A small gearbox drives one wheel of a toy; there are two in each toy, so 200,000 a year. This part carries the motor and closes one side of the gears. Datum: the wheel's axle and the motor's front face; depths count away from the motor.

- Shafts in line: axle at 0, second pin at 12, first pin at 24.5, motor at 34.5 mm.
- Gears: first, radius 8.3, top 2.7 deep; second, 10.3, top 6.2 deep; output, 9.4, top 9.7 deep. Each rim is 2.8 thick.
- Pins: 2 mm, starting 1 mm deep. A flat cover closes the box 13.3 mm deep and holds their other ends. Three tapping screws, 2.3 x 6 mm, hold the cover.
- The 2 mm axle runs in a bush, 5 mm across and 3 long, put in from the motor's side. The wheel's hub, 0.4 mm outside it, keeps it in.
- Motor: 20.1 mm across, 15.1 over its flats, 25 long; nose 6.15. Two ribs in the toy's leg, 0.2 mm behind it, keep it from backing out.
- A jammed wheel puts 13 N on the output teeth.
- Keep out hair and dust.

Shaft distances decide how the gears run, so the case is injection moulded in ABS. It shrinks about a quarter as much as acetal, and 34.5 mm of shaft spacing varies less.

It is a tub with a 1.4 mm floor and 1.2 mm walls. The motor stands on the outside of the floor: its nose is centred in a 6.2 mm hole, and a cradle 12 mm high surrounds the can, with play that narrows from 0.2 to 0.07 mm a side toward the floor.

Inside, each pin has a blind 2.03 mm seat in a post that ends 0.2 mm from its gear. At 17 N, from both meshes of the second gear, its 5.1 mm seat sees under 2 MPa. The bush sits in its own boss, which stops 0.4 mm short of the second gear, as that passes over it.

Three screw bosses for the cover blend into the wall. With pin seats blind and the rim flat, the cover closes the box, apart from the axle's and motor's own openings.

CAD program (FreeCAD, mm):

```python
"""Gear case. The axle is at x = y = 0. z = 0 is the inside of the floor, and z points to the motor, whose front face lies at z = 1.4: a depth in the brief is 1.4 - z."""

import math
import FreeCAD as App
import Part
from FreeCAD import Vector

RIB_DRAFT = 0.6
CORNER, ROOT = 0.8, 0.5  # inside radii where two walls meet, and at the root of a rib or boss
PILOT_D = 1.8
SLIM_BOSS_D = 4.6

MODULE = 0.5
STAGES = ((8, 32, 0.4), (10, 40, 0.35), (12, 36, 0.3))  # pinion, wheel, profile shift
SECOND_Y, FIRST_Y, MOTOR_Y = (sum(MODULE * (a + b) / 2 for a, b, _ in STAGES[stage:]) for stage in (2, 1, 0))  # gear axes over the axle
PIN_SEAT = 2.03
BUSH_LENGTH = 3
BUSH_SEAT = 5
BUSH_BOSS = 7.4
CASE_T = 1.4
CASE_WALL = 1.2
CASE_DEPTH = 11.9
CASE_EDGE, BOSS_BLEND = 1.8, 1.2
SIDE_SCREW, TOP_SCREW = (12.5, 21.5), (0, 43)
CASE_SCREWS = [SIDE_SCREW, (-SIDE_SCREW[0], SIDE_SCREW[1]), TOP_SCREW]
MOTOR_D = 20.1
MOTOR_FLATS = 15.1
MOTOR_NOSE = 6.15
CRADLE_H = 12
MOTOR_EDGE = 0.8  # the radius of its drawn can
GEAR_STEP = 3.5
GEAR_TOP = -1.3
PIN_LENGTH = 14


def tan(degrees):
    return math.tan(math.radians(degrees))


# An outline is a list of bends, anticlockwise, with straight lines between them.
# A bend is (x, y, radius, start, end): its centre, its radius (negative if hollow)
# and the angles of the outward normal at its two ends.


def mirrored(half, *middle):
    """The bends of a symmetric outline, from those on its +x side and any in the middle of its top."""
    return [*half, *middle, *((-x, y, r, math.pi - b, math.pi - a) for x, y, r, a, b in half[::-1])]


def spot(bend, part, grow, z):
    """The point that far along a bend (0 to 1), with the outline grown all round."""
    x, y, r, a, b = bend
    angle = a + (b - a) * part
    return Vector(x + (r + grow) * math.cos(angle), y + (r + grow) * math.sin(angle), z)


def prism(bends, z0, z1, grow=0):
    """The outline, grown all round and raised from z0 to z1; it narrows on the way by the draft."""
    levels = (grow, z0), (grow - abs(z1 - z0) * tan(RIB_DRAFT), z1)
    faces, rims = [], ([], [])
    for bend, following in zip(bends, bends[1:] + bends[:1]):
        x, y, _, a, b = bend
        rise = Part.makeLine(spot(bend, 0, *levels[0]), spot(bend, 0, *levels[1]))
        faces.append(rise.revolve(Vector(x, y, 0), Vector(0, 0, b - a), math.degrees(abs(b - a))))
        for rim, level in zip(rims, levels):
            rim.append(Part.Arc(*(spot(bend, part, *level) for part in (0, 0.5, 1))).toShape())
        (p0, q0), (p1, q1) = [(spot(bend, 1, *level), spot(following, 0, *level)) for level in levels]
        if (q0 - p0).Length > 1e-6:
            faces.append(Part.Face(Part.makePolygon([p0, q0, q1, p1, p0])))
            rims[0].append(Part.makeLine(p0, q0))
            rims[1].append(Part.makeLine(p1, q1))
    faces += [Part.Face(Part.Wire(rim)) for rim in rims]
    skin = Part.makeCompound(faces)
    skin.sewShape()
    return Part.Solid(skin)


def post(d, at, z0, z1, draft=RIB_DRAFT):
    """A round boss or hole, d across at z0; it widens toward z1 by the draft."""
    base, height = Vector(at[0], at[1], z0), z1 - z0
    if not draft:
        return Part.makeCylinder(d / 2, height, base)
    return Part.makeCone(d / 2, d / 2 + height * tan(draft), height, base)


def lead_in(d, y, mouth, width):
    """The chamfer of a bore of that diameter, which runs up from its mouth."""
    return Part.makeCone(d / 2 + width, d / 2 - width / 4, width * 1.25, Vector(0, y, mouth))


def bush_seat(mouth, floor):
    """The seat of an axle bush, with its lead-in, and the axle's room behind it."""
    r, shoulder_z = BUSH_SEAT / 2, mouth - BUSH_LENGTH
    room = r - 0.45
    profile = [(0, mouth), (r + 0.3, mouth), (r, mouth - 0.3), (r, shoulder_z), (room, shoulder_z), (room - abs(floor - shoulder_z) * tan(RIB_DRAFT), floor), (0, floor), (0, mouth)]
    section = Part.Face(Part.makePolygon([Vector(x, 0, z) for x, z in profile]))
    return section.revolve(Vector(0, 0, 0), Vector(0, 0, 1), 360)


def case_half():
    """The +x side of the case: it wraps the three gear wheels, the motor's cradle and the screw bosses."""
    corners = [(10.4, -11.15, 11.3), (16, 21.5, 30), (10.2, MOTOR_Y + 11.6, 11)]
    headings = [0, *(math.atan2(q[1] - p[1], q[0] - p[0]) for p, q in zip(corners, corners[1:])), math.pi]
    bends = []
    for (x, y, r), come, go in zip(corners, headings, headings[1:]):
        out, away = (come + go - math.pi) / 2, r / math.cos((go - come) / 2)
        bends.append((x - away * math.cos(out), y - away * math.sin(out), r, come - math.pi / 2, go - math.pi / 2))
    return bends


def motor_outline():
    """The round can with its two flats."""
    y = MOTOR_FLATS / 2 - MOTOR_EDGE
    x = math.sqrt((MOTOR_D / 2 - MOTOR_EDGE) ** 2 - y ** 2)
    angle = math.atan2(y, x)
    return mirrored([
        (x, MOTOR_Y - y, MOTOR_EDGE, -math.pi / 2, -angle),
        (0, MOTOR_Y, MOTOR_D / 2, -angle, angle),
        (x, MOTOR_Y + y, MOTOR_EDGE, angle, math.pi / 2),
    ])


def gear_plane(stage):
    """The top of the gear wheel of stage 0, 1 or 2."""
    return GEAR_TOP - stage * GEAR_STEP


PIN_Z = 0.4 - PIN_LENGTH


def boss_blend(bend, screw, way):
    """The centre of the blend from a bend of the wall to a screw boss, and its normals at the wall and at the boss."""
    x, y, r = bend[:3]
    wall, boss = r - CASE_WALL - BOSS_BLEND, SLIM_BOSS_D / 2 + BOSS_BLEND
    dx, dy = screw[0] - x, screw[1] - y
    apart = math.hypot(dx, dy)
    angle = math.atan2(dy, dx) + way * math.acos((wall ** 2 + apart ** 2 - boss ** 2) / (2 * wall * apart))
    px, py = x + wall * math.cos(angle), y + wall * math.sin(angle)
    return px, py, angle, math.atan2(screw[1] - py, screw[0] - px)


def case_room():
    """The room of the gears; the three screw bosses blend into its wall."""
    low, side, top = case_half()
    x1, y1, wall1, boss1 = boss_blend(side, SIDE_SCREW, -1)
    x2, y2, wall2, boss2 = boss_blend(side, SIDE_SCREW, 1)
    x3, y3, wall3, boss3 = boss_blend(top, TOP_SCREW, -1)
    boss3 %= 2 * math.pi
    half = [
        (low[0], low[1], low[2] - CASE_WALL, low[3], low[4]),
        (side[0], side[1], side[2] - CASE_WALL, side[3], wall1),
        (x1, y1, BOSS_BLEND, wall1, boss1),
        (*SIDE_SCREW, -SLIM_BOSS_D / 2, boss1, boss2),
        (x2, y2, BOSS_BLEND, boss2, wall2),
        (side[0], side[1], side[2] - CASE_WALL, wall2, side[4]),
        (top[0], top[1], top[2] - CASE_WALL, top[3], wall3),
        (x3, y3, BOSS_BLEND, wall3, boss3),
    ]
    plan = mirrored(half, (*TOP_SCREW, -SLIM_BOSS_D / 2, boss3, math.pi - boss3))
    room = prism(plan, -CASE_DEPTH, 0)
    return room.makeFillet(CORNER, [e for e in room.Edges if e.BoundBox.ZMin > -0.01])


def foot(shape, wall):
    """The edges where the sides of that wall or pocket meet the outside of the floor."""
    edges = []
    for e in shape.Edges:
        middle = e.valueAt((e.FirstParameter + e.LastParameter) / 2)
        if middle.z < CASE_T + 0.01 and Part.Vertex(middle).distToShape(wall.Shells[0])[0] < 0.001:
            edges.append(e)
    return edges


pins = (FIRST_Y, gear_plane(0)), (SECOND_Y, gear_plane(1))

case = prism(mirrored(case_half()), -CASE_DEPTH, CASE_T)
case = case.makeFillet(CASE_EDGE, [e for e in case.Edges if e.BoundBox.ZMin > CASE_T - 0.01])
case = case.cut(case_room())

# bosses of the pins and of the axle bush
bosses = [post(4.2, (0, y), end + 0.2, 0) for y, end in pins]
bosses.append(post(BUSH_BOSS, (0, 0), gear_plane(1) + 0.4, 0))
case = case.multiFuse(bosses).removeSplitter()
case = case.makeFillet(ROOT, [e for e in case.Edges if e.isClosed() and e.BoundBox.ZMin > -0.01 and e.BoundBox.ZMax < 0.01])

# the motor's cradle
cradle = prism(motor_outline(), CASE_T / 4, CASE_T + CRADLE_H, 1.45)
case = case.fuse(cradle).removeSplitter()
case = case.makeFillet(ROOT, foot(case, cradle))
pocket = prism(motor_outline(), CASE_T + CRADLE_H, CASE_T, 0.2)
case = case.cut(pocket)
case = case.makeFillet(ROOT, foot(case, pocket))

for at in CASE_SCREWS:
    case = case.cut(post(PILOT_D, at, -CASE_DEPTH, 0, -RIB_DRAFT))
for y, end in pins:
    case = case.cut(post(PIN_SEAT, (0, y), end, PIN_Z + PIN_LENGTH + 0.1, draft=0))
    case = case.cut(lead_in(PIN_SEAT, y, end + 0.2, 0.2))
case = case.cut(bush_seat(CASE_T, gear_plane(1)))
case = case.cut(Part.makeCylinder((MOTOR_NOSE + 0.05) / 2, CASE_T + 0.1, Vector(0, MOTOR_Y, -0.1)))  # centres the motor's nose

result = case
Part.show(result)
```
